- Carries every part of a two-hole desk punch; paper lies on its deck.
- Datum, mm: x from the middle, y from the hinge end, z from the desk.
- Stands on a 1.5 sole whose stretchy lip grips the walls up to z 6.
- Deck at z 20. Two brackets, 27 wide at x ±40, undersides at z 26.7; rivets: 5 mm at y 14, 4 mm at x ±35 and ±45, y 33.
- Paper stops, 8×2, at x ±40, y 42–44, reach down to z 18.5.
- Flush dies, 30×1.8, centred (±36.4, 63.7); M3 screws from below at (±28.8, 63.5) and (±41.5, 69.4), floating 0.4. Chips drop at (±40, 56).
- A 10 mm guide strip, 2.1 deep over its dimples, slides across at y 31, top z 24.7.
- Labels: 28×11 at (0, 170), 26×20 at (−35, 165).
- Each side: 900 N down on the die, 800 N up at y 44.5.
- The lever's end reaches y 183.1.
- 50,000 yearly.

Everything here hangs on two levels, the deck and the brackets' seat, so one drawn pan with a step holds both. It is 2 mm S355, pressed and painted. The step's underside then lies at z 24.7, where the guide strip needs its upper bearing.

The pan is 122 × 185 mm, so the lever's end comes down inside it. The walls lean in by 5°, which suits drawing and gives the sole's lip something to hook on. Slots of 10.3 × 2.4 mm in the side walls pass the strip and its dimples. The rear rivet holes are countersunk underneath, since the strip slides across them.

The die seats are 1.8 mm deep with 45° flanks. Their 3.8 mm screw holes give the 0.4 mm float, and 8 mm holes let the chips through. The paper stops get 0.3 mm of play all round. The labels lie in 0.4 mm hollows, and two pips mark the middle. The pan also has a slot in the step, a sunk strap and a spare pair of wall slots.

The model, in FreeCAD:

```python
"""Base."""

import FreeCAD as App
import Part
from FreeCAD import Vector
from math import radians, sqrt, tan

HOLE_PITCH = 80
MARGIN = 12
STATION_X = HOLE_PITCH / 2
BASE_W, BASE_L, BASE_R, BASE_DRAFT, BASE_EDGE_R, DECK_Z = 122, 185, 11, 5, 4, 20
BASE_T, PAPER_GAP, STEP_Y, CREST_R, FOOT_R, SEAT_R, SEAT_SLOPE = 2, 6.7, 41.5, 4.6, 2, 1, 45
STOP_Y = 44
STOP_W = 8
STOP_PLAY = 0.3
STEP_Z, PUNCH_Y = DECK_Z + PAPER_GAP, STOP_Y + MARGIN
WINDOW_W, WINDOW_L, WINDOW_Y, TONGUE_R = 19, 9, 25.5, 3.2
PIP_R, PIP_H, STEP_PIP_Y, DECK_PIP_Y = 4, 0.8, 30.5, 105.5
STRAP_W, STRAP_L, STRAP_Y, STRAP_DEPTH, STRAP_SLOT_W, STRAP_SLOT_L = 17, 10, 118, 3.5, 3.5, 22
WAY_H, WAY_X = 2.4, 55.5
LABEL_SEAT = 0.4
RATING_LABEL, MAKER_LABEL = (0, 170, 28, 11), (-35, 165, 26, 20)  # x, y, width, length
TRAY_WALL = 1.5
DIE_D, DIE_OFFSET, DIE_TURN = 30, 8.5, 25
DIE_T = 1.8
DIE_SCREWS = [(-7, 3), (7, 3)]
DIE_FLOAT = 0.8
CHIP_HOLE_D = 8
SCREW_D = 3
FRONT_RIVET_Y = 14
RIVET_D, FRONT_RIVET_D, RIVET_PLAY, SINK_D, REAR_RIVETS = 4, 5, 0.1, 5.9, [(-5, 33), (5, 33)]
RIVET_HOLE_D, FRONT_HOLE_D = RIVET_D + RIVET_PLAY, FRONT_RIVET_D + RIVET_PLAY
GUIDE_T = 2
BAR_W = 10
BAR_Y = 31
BAR_PLAY = 0.3
BAR_Z = STEP_Z - BASE_T
SIDES = (-1, 1)
STATIONS = [side * STATION_X for side in SIDES]
DIE_PLACES = [
    App.Placement(Vector(side * STATION_X, PUNCH_Y, DECK_Z), App.Rotation(Vector(0, 0, 1), side * DIE_TURN))
    * App.Placement(Vector(0, DIE_OFFSET, 0), App.Rotation())
    for side in SIDES
]
DIE_SCREW_PLACES = [tuple(die.multVec(Vector(x, y, 0)))[:2] for die in DIE_PLACES for x, y in DIE_SCREWS]
FRONT_RIVET_PLACES = [(station, FRONT_RIVET_Y) for station in STATIONS]
REAR_RIVET_PLACES = [(station + x, y) for station in STATIONS for x, y in REAR_RIVETS]


def nearest(shape, point):
    """The edge whose centre lies nearest to the point."""
    return min(shape.Edges, key=lambda edge: (edge.CenterOfMass - point).Length)


def prism(points, direction):
    return Part.Face(Part.makePolygon(points + points[:1])).extrude(direction)


def rounded(width, length, radius, x, y):
    """An upright cutter with rounded corners, centred on x, y."""
    box = Part.makeBox(width, length, 2 * STEP_Z, Vector(x - width / 2, y - length / 2, 0))
    corners = [edge for edge in box.Edges if abs(edge.CenterOfMass.z - STEP_Z) < 0.001]
    return box.makeFillet(radius, corners)


def drafted(width, length, radius, height, draft):
    """A block with rounded corners on z = 0, its walls leaning in by the draft angle."""
    lean = height * tan(radians(draft))
    w, l = width / 2, length / 2
    x, y = w - radius, l - radius
    across = prism(
        [Vector(-w, -y, 0), Vector(w, -y, 0), Vector(w - lean, -y, height), Vector(lean - w, -y, height)],
        Vector(0, 2 * y, 0),
    )
    along = prism(
        [Vector(-x, -l, 0), Vector(-x, l, 0), Vector(-x, l - lean, height), Vector(-x, lean - l, height)],
        Vector(2 * x, 0, 0),
    )
    corners = []
    for turn, (cx, cy) in enumerate([(x, y), (-x, y), (-x, -y), (x, -y)]):
        centre = Vector(cx, cy, 0)
        corner = Part.makeCone(radius, radius - lean, height, centre, Vector(0, 0, 1), 90)
        corners.append(corner.rotated(centre, Vector(0, 0, 1), 90 * turn))
    return across.multiFuse([along] + corners).removeSplitter()


def seat(width, length, radius, depth, inset=0, slope=SEAT_SLOPE):
    """A pressed hollow under z = 0, sized at its floor; with the sheet's thickness as inset, the hollow's back."""
    grow = inset * tan(radians(slope / 2))
    height = depth + 0.1
    if width == length == 2 * radius:
        floor = radius + grow
        hollow = Part.makeCone(floor, floor + height * tan(radians(90 - slope)), height)
    else:
        hollow = drafted(width + 2 * grow, length + 2 * grow, radius + grow, height, slope - 90)
    return hollow.translated(Vector(0, 0, -depth - inset))


def base_block(height, inset=0):
    block = drafted(BASE_W - 2 * inset, BASE_L - 2 * inset, BASE_R - inset, height, BASE_DRAFT)
    return block.translated(Vector(0, BASE_L / 2, 0))


def strap_hollow(inset):
    """The hollow over the sunk strap."""
    low = DECK_Z - inset
    floor = STRAP_L / 2 + inset * tan(radians(SEAT_SLOPE / 2))
    rim = floor + STRAP_DEPTH / tan(radians(SEAT_SLOPE))
    end = STRAP_SLOT_L / 2
    half = (STRAP_W + STRAP_SLOT_W - BASE_T) / 2 + inset
    profile = [
        (-floor, -STRAP_DEPTH), (floor, -STRAP_DEPTH), (rim, 0), (end, 0),
        (end, 0.1), (-end, 0.1), (-end, 0), (-rim, 0),
    ]
    hollow = prism([Vector(-half, STRAP_Y + y, low + z) for y, z in profile], Vector(2 * half, 0, 0))
    rim_edges = [nearest(hollow, Vector(0, STRAP_Y + side * rim, low)) for side in SIDES]
    hollow = hollow.makeFillet(SEAT_R + BASE_T - inset, rim_edges)
    floor_edges = [nearest(hollow, Vector(0, STRAP_Y + side * floor, low - STRAP_DEPTH)) for side in SIDES]
    return hollow.makeFillet(SEAT_R + inset, floor_edges)


def deck_form(wall, low, high, crest, foot):
    """The stepped side view, wider than the base."""

    def at(y, z):
        return Vector(-BASE_W, y, z)

    bulge = 1 - sqrt(0.5)
    outline = Part.makePolygon([
        at(wall - crest, high), at(0, high), at(0, 0), at(BASE_L, 0), at(BASE_L, low), at(wall + foot, low),
    ]).Edges
    outline += [
        Part.Arc(
            at(wall + foot, low), at(wall + foot * bulge, low + foot * bulge), at(wall, low + foot)
        ).toShape(),
        Part.LineSegment(at(wall, low + foot), at(wall, high - crest)).toShape(),
        Part.Arc(
            at(wall, high - crest), at(wall - crest * bulge, high - crest * bulge), at(wall - crest, high)
        ).toShape(),
    ]
    return Part.Face(Part.Wire(outline)).extrude(Vector(2 * BASE_W, 0, 0))


def base_form(inset=0):
    """All that lies under the base's outer face; with BASE_T as inset, under its inner face."""
    wall, low, high = STEP_Y - inset, DECK_Z - inset, STEP_Z - inset
    crest, foot = CREST_R - inset, FOOT_R + inset
    form = base_block(high, inset).common(deck_form(wall, low, high, crest, foot)).removeSplitter()
    # the fillet runs on from the front edge all the way round
    form = form.makeFillet(BASE_EDGE_R - inset, [nearest(form, Vector(0, 0, high))])
    for place in DIE_PLACES:
        across = DIE_D + DIE_FLOAT + SEAT_R
        x, y, z = place.Base
        form = form.cut(seat(across, across, across / 2, DIE_T, inset).translated(Vector(x, y, z)))
        form = form.makeFillet(SEAT_R + BASE_T - inset, [nearest(form, Vector(x, y, low))])
        form = form.makeFillet(SEAT_R + inset, [nearest(form, Vector(x, y, low - DIE_T))])
    form = form.cut(strap_hollow(inset)).removeSplitter()
    for x, y, width, length in (RATING_LABEL, MAKER_LABEL):
        label = seat(width + 0.6, length + 0.6, 1.3, LABEL_SEAT, inset, 30)
        form = form.cut(label.translated(Vector(x, y, DECK_Z)))
    pip = Part.makeSphere(PIP_R - inset).rotated(Vector(0, 0, 0), Vector(0, 1, 0), 90)
    for y, z in ((STEP_PIP_Y, STEP_Z), (DECK_PIP_Y, DECK_Z)):
        form = form.fuse(pip.translated(Vector(0, y, z + PIP_H - PIP_R)))  # pips that mark the middle
    return form


def strap_slots():
    """The two slots that free the strap before it is sunk."""
    return [
        rounded(STRAP_SLOT_W, STRAP_SLOT_L, 1.2, side * (STRAP_W + STRAP_SLOT_W) / 2, STRAP_Y) for side in SIDES
    ]


def stop_slots(play):
    """Where the margin stops pass through the deck."""
    return [
        rounded(STOP_W + 2 * play, GUIDE_T + 2 * play, 2 * play, station, STOP_Y - GUIDE_T / 2)
        for station in STATIONS
    ]


def step_window():
    """The slot in the step, with its tongue."""
    tongue = Part.makeCylinder(TONGUE_R, 2 * STEP_Z, Vector(0, STEP_PIP_Y, 0))
    return rounded(WINDOW_W, WINDOW_L, 2.5, 0, WINDOW_Y).cut(tongue)


def guide_ways():
    """Slots in the side walls: the paper guide's way under the step, and a pair beside the strap that stay empty."""
    width, length = BASE_W / 2 - WAY_X, BAR_W + BAR_PLAY
    return [
        Part.makeBox(
            width, length, WAY_H,
            Vector(side * (BASE_W / 2 + WAY_X) / 2 - width / 2, y - length / 2, top - WAY_H),
        )
        for side in SIDES
        for y, top in ((BAR_Y, BAR_Z + 0.05), (STRAP_Y, DECK_Z - BASE_T - 0.1))
    ]


def holes(places, diameter):
    return [Part.makeCylinder(diameter / 2, 2 * STEP_Z, Vector(x, y, 0)) for x, y in places]


def sunk_hole(x, y):
    """A rivet hole, countersunk from under the step."""
    start = Vector(x, y, BAR_Z)
    sink = Part.makeCone(SINK_D / 2, 0, SINK_D / 2, start)
    return Part.makeCylinder(RIVET_HOLE_D / 2, 2 * BASE_T, start).fuse(sink)


base = base_form().cut(base_form(BASE_T))
cutters = [
    Part.makeBox(2 * BASE_W, 2 * BASE_L, 2 * TRAY_WALL, Vector(-BASE_W, -BASE_L / 2, -TRAY_WALL)),
    step_window(),
]
cutters += stop_slots(STOP_PLAY) + strap_slots() + guide_ways()
cutters += holes(FRONT_RIVET_PLACES, FRONT_HOLE_D)
cutters += holes(DIE_SCREW_PLACES, SCREW_D + DIE_FLOAT)
cutters += holes([(station, PUNCH_Y) for station in STATIONS], CHIP_HOLE_D)
cutters += [sunk_hole(x, y) for x, y in REAR_RIVET_PLACES]  # flush, for the paper guide to pass
for cutter in cutters:
    base = base.cut(cutter)

result = base.removeSplitter()
Part.show(result)
```
